The saddle of a surface grinder slides front to back on four iron ridges of vee section, and this strip is the bearing surface between one flank of a ridge and the saddle's matching flank, which lies 1.5 mm off it. The ridge's flank is 29.7 mm wide and 706 mm long; the saddle's is 1025 mm long, overhangs it by 140 mm in front and 179 mm behind at mid-travel, and moves 140 mm forward and 135 mm back from there, while way oil drips onto the crest near the middle. With the table at the end of its stroke one flank carries about 2200 N, the saddle creeps in short steps at no more than 1 m/min amid coolant and grit, and 2400 pieces are needed a year.

Short steps need a surface that starts to slide without sticking, so I use PTFE liner, cut from 1.5 mm sheet and glued to the saddle.

The load allows a strip narrower than the flank. At 20 mm wide, at least 698 mm of it lies on the ridge, and the oil groove with its inlets takes about 960 mm2 of that: 2200 N / (20 x 698 - 960 mm2) = 0.17 MPa on average. The length of 1000 mm stops 12.5 mm inside each end of the saddle.

The groove is milled into the sliding face. It zigzags 10 mm across the strip and turns every 100 mm, to spread oil over the width as well as along the ridge. At 0.6 mm deep it leaves 0.9 mm of liner above it. It ends about 151 mm either side of the strip's middle, and so stays at least 47 mm inside the ridge's ends over the whole travel. Along the whole strip it would be 903 mm long: at mid-travel it would run 79 mm past the ridge in front and 118 mm behind, and lead the oil straight out.

The oil comes down from the crest to the strip's upper edge, and the zigzag alone would leave 3.5 mm of loaded liner between that edge and the groove. So two inlets, 3 mm wide and 0.6 mm deep, run from the groove to one long edge, 50 mm either side of the middle. That edge goes toward the crest, so the strips of the two flanks are turned end for end.

The oil drips 48 mm behind the strip's middle on two of the ridges and 70 mm behind it on the other two. Whichever way round the strip is glued, one inlet lies within 20 mm of the drip. With a single inlet, every second strip would have it in front of the middle, 98 mm or more from the drip.

CAD program (build123d, mm):

```python
"""Saddle liner."""

import math
from build123d import *

ADD = Mode.ADD
CUT = Mode.SUBTRACT
WAYS = {"+x": (1, 0, 0), "-x": (-1, 0, 0), "+y": (0, 1, 0), "-y": (0, -1, 0), "+z": (0, 0, 1), "-z": (0, 0, -1)}


def row(centre, pitch, count):
    return [centre + pitch * (k - (count - 1) / 2) for k in range(count)]


def beside(line, by):
    """The open line that runs at a distance to the left of another."""
    ways = [Vector(b[0] - a[0], b[1] - a[1]).normalized() for a, b in zip(line, line[1:])]
    shifts = [(a + b) * (by / (1 + a.dot(b))) for a, b in zip([ways[0], *ways], [*ways, ways[-1]])]
    return [(point[0] - shift.Y, point[1] + shift.X) for point, shift in zip(line, shifts)]


LINER = 1.5
SADDLE_LINER = (20, 1000)
OIL_GROOVE = (3, 0.6)
GROOVE_TURNS = 4  # with more, the groove would run past the ridge's end
SECTION_PLANES = {"x": Plane.YZ, "y": Plane.XZ, "z": Plane.XY}


def section_plane(axis, level):
    return SECTION_PLANES[axis].offset(-level if axis == "y" else level)


def outline(points, plane=Plane.XY):
    with BuildSketch(plane) as sketch:
        Polygon(*[corner[:2] for corner in points], align=None)
        for radius in sorted({corner[2] for corner in points if corner[2:] and corner[2]}):
            rounded = [corner[:2] for corner in points if corner[2:] == (radius,)]
            fillet([vertex for vertex in sketch.vertices() if any(math.dist((vertex.X, vertex.Y), corner) < 1e-4 for corner in rounded)], radius)
    return sketch.sketch


def prism(axis, points, span, mode=ADD):
    extrude(outline(points, section_plane(axis, min(span))), abs(span[1] - span[0]), dir=WAYS["+" + axis], mode=mode)


def pattern(axis, span, spots, mode, shape, *sizes, **more):
    with BuildSketch(section_plane(axis, min(span))) as sketch:
        with Locations(*(spots if isinstance(spots, list) else [spots])):
            shape(*sizes, **more)
    extrude(sketch.sketch, abs(span[1] - span[0]), dir=WAYS["+" + axis], mode=mode)


def rod(axis, d, span, spots=(0, 0), mode=ADD):
    pattern(axis, span, spots, mode, Circle, d / 2)


def bore(axis, d, span, spots=(0, 0)):
    rod(axis, d, span, spots, CUT)


def bars(axis, size, span, spots=(0, 0), mode=ADD, r=0):
    pattern(axis, span, spots, mode, *((RectangleRounded, *size, r) if r else (Rectangle, *size)))


def liner_groove(width):
    """The oil groove zigzags along the middle of a liner."""
    return [((-1) ** k * (width / 2 - 5), y, 0) for k, y in enumerate(row(0, 100, GROOVE_TURNS))]


def make_liner(width, length):
    with BuildPart() as piece:
        bars("z", (width, length), (0, LINER))
        line = [spot[:2] for spot in liner_groove(width)]
        prism("z", beside(line, OIL_GROOVE[0] / 2) + beside(line, -OIL_GROOVE[0] / 2)[::-1], (0, OIL_GROOVE[1]), CUT)
        bore("z", OIL_GROOVE[0] - 0.02, (0, OIL_GROOVE[1]), [line[0], line[-1]])
        for x, y in line[1:-1]:  # inlets, from the inner turns to the edge that goes toward the crest
            bars("z", (width / 2 - x, OIL_GROOVE[0]), (0, OIL_GROOVE[1]), ((x + width / 2) / 2, y), CUT)
    return piece.part


result = make_liner(*SADDLE_LINER)
```
